This part joins a drone's landing leg to the underside of its hub plate. The datum is the point where the leg's axis meets that underside.

- Hub plate: flat and level, 2 mm thick, may be drilled, reached from above.
- Leg: 20 mm outside, leaning outward by 21.5° from upright. Its closed upper end stops 16.5 mm from the datum, along the axis.
- An M5 bolt crosses the leg 38 mm from the datum, running fore and aft. It also draws up a level brace of 20 mm diameter, whose end face is 12 mm from the leg's axis. The bolt's head bears on the opposite side, also 12 mm from the axis.
- Load: a hard landing puts 244 N upward on the foot, 198 mm outboard of the datum. Assume that nothing else steadies the leg.
- The leg must be replaceable.
- Outdoors, in wet crops. 800 a year.

The leg needs a close, deep bore and the hub a slanted face, so the socket is turned and bored from 6061-T6 bar, and the face is then milled at 21.5°.

- The bore is 20.12 mm and about 39 mm deep, so the leg slides out once its bolt is drawn. Its end stops on the solid floor.
- The body is 26 mm across. At the bolt, bending is 244 N × 184 mm = 45 N m, which gives about 41 MPa. The bolt hole runs fore and aft, near the neutral axis.
- Two flats, 24 mm apart, give the brace and the bolt's head square seats.
- The head widens to 32 mm for three M4 threads on a 10 mm radius. With 48 N m at the plate, the inboard screw takes about 1.3 kN, against a proof load near 4 kN in stainless.
- Those threads are 9.5 mm deep and end above the bore.

CAD program (build123d, mm):

```python
"""Leg socket. The origin is the datum; z runs up the leg's axis and x points outboard, so the level hub plate lies aslant here."""

import math
from functools import cache
from build123d import *

ARM_Z = 535
SLIP = 0.12
LEAD_IN = 0.5
PITCH = {3: 0.5, 4: 0.7, 5: 0.8, 6: 1.0, 10: 1.0}
CLEAR = {3: 3.4, 4: 4.5, 5: 5.5, 6: 6.6}
DRILL_POINT = 140
PLATE_T = 2
HUB_GAP = 42
HUB_FLOOR = ARM_Z - HUB_GAP / 2
HUB_UNDER = HUB_FLOOR - PLATE_T
M4_DEEP = 9.5
GEAR_D = 20
LEAN = 21.5
SIN, COS = math.sin(math.radians(LEAN)), math.cos(math.radians(LEAN))
LEG_TOP = (HUB_UNDER - GEAR_D / 2) / COS
LEG_FOOT = 13
LEG_L = 508
LEG_CORE_HEAD = 2
SLEEVE_D, SLEEVE_L, SLEEVE_HEAD, SLEEVE_NECK, SLEEVE_FLATS = 26, 56, 32, 18, 24
SLEEVE_FLOOR = LEG_TOP - LEG_FOOT - LEG_L - LEG_CORE_HEAD
SLEEVE_SCREWS = [(10 * math.cos(math.radians(a)), 10 * math.sin(math.radians(a))) for a in (60, 180, 300)]
BRACE_DROP = 38
Y = Vector(0, 1, 0)
Z = Vector(0, 0, 1)
CUT = Mode.SUBTRACT


def rod(d, start, way, length, mode=Mode.ADD):
    add(Solid.make_cylinder(d / 2, length, Plane(start, z_dir=way)), mode=mode)


def cone(d0, d1, start, way, length, mode=Mode.ADD):
    add(Solid.make_cone(d0 / 2, d1 / 2, length, Plane(start, z_dir=way)), mode=mode)


def brick(x0, x1, y0, y1, z0, z1, mode=Mode.ADD):
    add(Solid.make_box(x1 - x0, y1 - y0, z1 - z0, Plane((x0, y0, z0))), mode=mode)


def bore(d, start, way, depth, lead_in=0):
    rod(d, start, way, depth, CUT)
    if lead_in:
        cone(d + 2 * lead_in, d, start, way, lead_in, CUT)


def point_of(d):
    """The height of a drill's point."""
    return d / 2 / math.tan(math.radians(DRILL_POINT / 2))


def drilled_for(size, depth):
    """How deep the core hole of a blind thread goes."""
    return depth + 3 * PITCH[size]


def tapped(size, start, way, depth):
    """A blind thread and its core hole."""
    core, deep = size - PITCH[size], drilled_for(size, depth)
    bore(size, start, way, depth)
    bore(core, start, way, deep)
    cone(core, 0, Vector(start) + way * deep, way, point_of(core), CUT)


def outline(corners, plane=Plane.XY):
    """A sketch from corners (x, y) or (x, y, radius)."""
    spots, runs = [Vector(c[0], c[1]) for c in corners], []
    for k, (corner, spot) in enumerate(zip(corners, spots)):
        back, on = (spots[k - 1] - spot).normalized(), (spots[(k + 1) % len(spots)] - spot).normalized()
        r, half = corner[2] if len(corner) > 2 else 0, math.radians(back.get_angle(on)) / 2
        runs.append([spot + back * (r / math.tan(half)), spot + (back + on).normalized() * (r / math.sin(half) - r), spot + on * (r / math.tan(half))] if r else [spot])
    edges = []
    for run, after in zip(runs, runs[1:] + runs[:1]):
        edges += [Edge.make_three_point_arc(*run)] if len(run) > 1 else []
        edges += [Edge.make_line(run[-1], after[0])] if (after[0] - run[-1]).length > 1e-5 else []
    return plane * Face(Wire(edges))


def turned(profile, mode=Mode.ADD):
    """Revolves a profile of (diameter, z) about z."""
    revolve(outline([(d / 2, z) for d, z in profile], Plane.XZ), Axis.Z, mode=mode)


def solid_profile(outside):
    return [(0, outside[0][1]), *outside, (0, outside[-1][1])]


SLEEVE_PROFILE = [(SLEEVE_D - 1, -SLEEVE_L), (SLEEVE_D, -SLEEVE_L + LEAD_IN), (SLEEVE_D, -SLEEVE_NECK - 3), (SLEEVE_HEAD, -SLEEVE_NECK), (SLEEVE_HEAD, 7)]
SLEEVE_FACE = Plane((0, 0, 0), x_dir=(COS, 0, -SIN), z_dir=(SIN, 0, COS))  # bears on the hub plate's underside
SLEEVE_FLAT_L = 24


@cache
def make_leg_socket():
    with BuildPart() as socket:
        turned(solid_profile(SLEEVE_PROFILE))
        split(bisect_by=SLEEVE_FACE, keep=Keep.BOTTOM)
        bore(GEAR_D + SLIP, (0, 0, -SLEEVE_L), Z, SLEEVE_L - SLEEVE_FLOOR, LEAD_IN)
        for s in (1, -1):
            brick(-GEAR_D, GEAR_D, *sorted((s * SLEEVE_FLATS / 2, s * GEAR_D)), -BRACE_DROP - SLEEVE_FLAT_L / 2, -BRACE_DROP + SLEEVE_FLAT_L / 2, CUT)
        bore(CLEAR[5], (0, -GEAR_D, -BRACE_DROP), Y, 2 * GEAR_D)
        for x, y in SLEEVE_SCREWS:
            tapped(4, SLEEVE_FACE.from_local_coords((x, y)), -SLEEVE_FACE.z_dir, M4_DEEP)
    return socket.part


result = make_leg_socket()
```
